- At the rear of a sliding drawer, this part keeps the drawer in the rack when it is fully drawn.
- Datum: its rear face, the shelf surface, mid-plane.
- Tray: sides 131 mm apart outside and 13.5 mm high, ending 3 mm ahead of the datum. From 15 mm ahead their rims are 134 mm across.
- Shelf guides: 135.6 mm apart, with a 0.5 mm radius where they meet the shelf.
- Hold-down faces: 45.9 mm above the shelf. Beside them, flanges 134.6 mm apart hang down to 30.4 mm.
- Two stop lips: lower edge at 42.9 mm, from 43.8 to 66.8 mm either side of the mid-plane.
- Load: 50 N from each lip; also the upward bearing of a nose-heavy 12 N drawer.
- Tilted nose up by hand, the drawer must unhook.
- -80 to 121 °C, washed.
- 5,000 a year.

Height decides how this plate works. At 45.2 mm it has 0.7 mm of play under the hold-down faces and hooks 2.3 mm behind the lips. Tilted 21 degrees it stands 42.7 mm high and passes under them.

It is 1.5 mm 304 stainless steel. Taken as a strip 20.3 mm wide behind each lip, held at the tabs' top, it sees roughly 50 x 17.2 / (20.3 x 1.5² / 6) = 113 MPa. At 0.5 mm that would be nine times higher and the plate would fold.

The two tabs are 14 mm long and 28 mm high, below the hanging flanges. They lap the tray's sides for spot welding and stand on the shelf, where a hanging drawer bears. Across them the plate measures 134.2 mm, just wider than the rims, so its rounded bends lead the drawer in. On each side 0.7 mm is free to the shelf guides, and 0.2 mm to the radius at their foot.

Laser cut, bent twice on the brake and tumbled.

CAD program (build123d, mm):

```python
"""Tail plate. A drawer's rear, its outer face on x = 0. Its top edge runs under the guides and hooks behind their lips."""

from build123d import *

THIN = 0.5  # shelves, guides, drawers, dividers and label holders
TAIL_T = 1.5  # the plate at its tail, which strikes the stops
CORNER_R = 1.5  # corners of blanks that a hand can meet
HEIGHT = 235
LEVELS = 5
PITCH = (HEIGHT - THIN) / LEVELS
POCKET_W = 130
DRAWER_W = POCKET_W + 2 * THIN
TAIL_W = DRAWER_W + 2 * TAIL_T + 0.2  # the tail plate is just wider than the hems, so that its round corners lead them in
TAIL_H = PITCH - 2 * THIN - 0.7  # it runs this far under the guides' legs
TAIL_TAB_L, TAIL_TAB_H = 14, 28  # its tabs stand on the shelf close to the flanges, where a hanging drawer bears
UP = (Align.CENTER, Align.MIN)


def channel(width, height, t):
    """Section of a U that stands on y = 0."""
    with BuildSketch() as section:
        RectangleRounded(width, 2 * height, 2 * t, align=UP)
        offset(amount=-t, mode=Mode.SUBTRACT)
        split(bisect_by=Plane.XZ.offset(-height))
    return section.sketch


with BuildPart() as plate:
    with BuildSketch(Plane.YZ):
        Rectangle(TAIL_W - 4 * TAIL_T, TAIL_H, align=UP)
    extrude(amount=TAIL_T)
    fillet(plate.edges().filter_by(Axis.X).group_by(Axis.Z)[-1], CORNER_R)
    # Tabs
    with BuildSketch():
        add(channel(TAIL_W, TAIL_TAB_L, TAIL_T), rotation=-90)
    extrude(amount=TAIL_TAB_H)
    fillet(plate.edges().filter_by(Axis.Y).group_by(Axis.X)[-1], CORNER_R)

result = plate.part
```
